- Purpose: hold a coded safety magnet on the inside of a door or cover, so that a switch knows it is shut.
- The guards are 1.5 mm steel sheet, painted outside. No screw may show or be reachable from there.
- Magnet: 36 x 12 x 7 mm, two M3 holes 23 mm apart on its middle line. The screw heads sink 3.5 mm into it.
- Screws: M3 x 6.
- Load: the magnet's 8 g and the knock of a closing door.
- The magnet must be replaceable with the guard in place.
- Needed: 2,500 a year, for five guards on each machine.

A 1.5 mm sheet gives M3 only three turns of thread, and a hole through it would show outside. So the thread goes into a separate pad, welded to the guard's inner face before coating.

The pad is 3 mm S235. An M3 x 6 screw has 3.5 mm of magnet under its head, which leaves 2.5 mm in the pad: five turns, with the tip 0.5 mm short of the guard's sheet. A 2 mm pad would let the screw bottom before it clamps.

The outline copies the magnet, 36 x 12 mm, so the magnet is backed all over and nothing sticks out to catch a sleeve. Two M3 threads stand 23 mm apart. The corners have a 2 mm radius.

It is laser cut, tapped in a jig and tumbled, which takes off the burrs that would tilt the magnet.

The model, in FreeCAD:

```python
"""Magnet pad."""

import FreeCAD as App
import Part
from FreeCAD import Vector

UP = Vector(0, 0, 1)
BRACKET = 3
SWITCH_HOLES = 23
KEEPER = (36, 12, 7)


def span(size, middle=0):
    return middle - size / 2, middle + size / 2


def drill(shape, d, points, way, depth):
    return shape.cut([Part.makeCylinder(d / 2, depth, p, way) for p in points])


def pad(size, depth, radius):
    box = Part.makeBox(size[0], size[1], depth, Vector(-size[0] / 2, -size[1] / 2, 0))
    corners = [e for e in box.Edges if e.BoundBox.ZLength > depth / 2]
    return box.makeFillet(radius, corners)


def switch_holes(x, y):
    return [Vector(x + d, y, 0) for d in span(SWITCH_HOLES)]


p = pad(KEEPER, BRACKET, 2)
p = drill(p, 3, switch_holes(0, 0), UP, BRACKET)

result = p
Part.show(result)
```
